An emergency stop has to stand out behind a low robot where a palm can hit it from above or behind. A 150 N blow must not tip the robot.

Datum: a point on the rear panel, 107 mm above the ground, y up, z rearward. The wheel axle is 113 mm ahead of the panel. The robot's deck begins 74 mm above the datum and overhangs the panel by 20 mm.

The panel offers M3 threads at (±26, ±22), 3.4 mm locating holes at (±26, 0) and a 14 mm lead opening at (0, 8). Keep within x = ±40.

The button: 16.3 mm seat with a key recess, 1.7 mm wide, reaching 9.75 mm from the centre; wall at most 3.7 mm; body 34 mm deep; nut 19 mm across flats; knob 30 mm across and 20 high. It should be seen at once. 50 a year, no mould budget.

The blow's line decides the shape. Tilted up 45 degrees, it runs through the datum and meets the ground 107 mm ahead of the panel, only 6 mm behind the axle, so it hardly tips the robot as long as the wheels don't roll. A push straight down still can, on a 170 mm lever: 150 N gives 25 Nm, and the robot's 10.5 kg, some 75 mm ahead of the axle, hold only 8 Nm. No pod on this panel can cure that, since even at the panel's face 150 N gives 17 Nm. So a skid is asked of the bottom plate's designer: under the plate's rear rim, 10 mm behind the panel, its foot 12 mm off the ground. The robot then rocks back some 6 degrees and stands: the push, now 62 mm behind the skid, gives 9 Nm, and the weight, 188 mm ahead of it, holds 19 Nm. The skid also catches it if the wheels roll. The pod's foot ends 7 mm above the bottom plate, which leaves room for the skid's screw. Only with that skid fitted does the stop meet the need for a blow from straight above.

The pod is a square tube along that line, 40 mm wide with 3 mm walls, so a blow presses it lengthwise: 150 N over some 400 mm² is 0.4 MPa. Its seat lies 60 mm from the datum. That puts the button 42 mm behind the panel, well clear of the deck's overhang.

The 3 mm seat suits the button, and the 34 mm inside takes body and nut. 

A foot, 64 x 66 mm and 4 thick, has four screw holes and two 3 mm pegs that locate it.

A slanted hollow shape without a mould means printing, here sintered PA12. It is dyed yellow so the knob stands out.

The model, in CadQuery:

```python
"""Stop pod."""

import cadquery as cq

M3_FREE = 3.4
LEAD_IN = 0.5
POD_TILT = 45
POD_L = 60
POD_W = 40
POD_R = 8
POD_T = 3
POD_FOOT, POD_FOOT_T = (64, 66), 4
POD_SCREWS = [(x, y) for x in (-26, 26) for y in (-22, 22)]
POD_PEGS, POD_PEG_D = [(-26, 0), (26, 0)], 3
STOP_HOLE, STOP_KEY_W, STOP_KEY_TO = 16.3, 1.7, 17.9  # seat D16 of IEC 60947-5-1, with its key recess


def pod_face():
    """The stop button's seat, from the middle of the pod's foot."""
    return cq.Location((0, 0, 0), (1, 0, 0), -POD_TILT) * cq.Location((0, 0, POD_L))


face = cq.Plane(pod_face())
key_l = STOP_KEY_TO - STOP_HOLE / 2

below = cq.Workplane("XY").rect(4 * POD_L, 4 * POD_L).extrude(-2 * POD_L)
foot = (
    cq.Workplane("XY")
    .rect(*POD_FOOT)
    .extrude(POD_FOOT_T)
    .edges("|Z")
    .fillet(5)
)
cavity = (
    cq.Workplane(face)
    .workplane(offset=-POD_T)
    .sketch()
    .rect(POD_W - 2 * POD_T, POD_W - 2 * POD_T)
    .vertices()
    .fillet(POD_R - POD_T)
    .finalize()
    .extrude(-POD_L - POD_W)
)
seat = (
    cq.Workplane(face)
    .circle(STOP_HOLE / 2)
    .extrude(-POD_T)
    .moveTo(0, key_l / 2)
    .rect(STOP_KEY_W, key_l)
    .extrude(-POD_T)
)
screws = cq.Workplane("XY").pushPoints(POD_SCREWS).circle(M3_FREE / 2).extrude(2 * POD_FOOT_T)
pegs = cq.Workplane("XY").pushPoints(POD_PEGS).circle(POD_PEG_D / 2).extrude(-POD_PEG_D)

pod = (
    cq.Workplane(face)
    .sketch()
    .rect(POD_W, POD_W)
    .vertices()
    .fillet(POD_R)
    .finalize()
    .extrude(-POD_L - POD_W)
    .faces(cq.selectors.DirectionMinMaxSelector(face.zDir, True))
    .edges()
    .fillet(2)
    .cut(below)
    .union(foot)
    .cut(cavity)
    .cut(seat)
    .cut(screws)
    .union(pegs)
    .faces("<Z")
    .edges()
    .chamfer(LEAD_IN)
)

result = pod
```
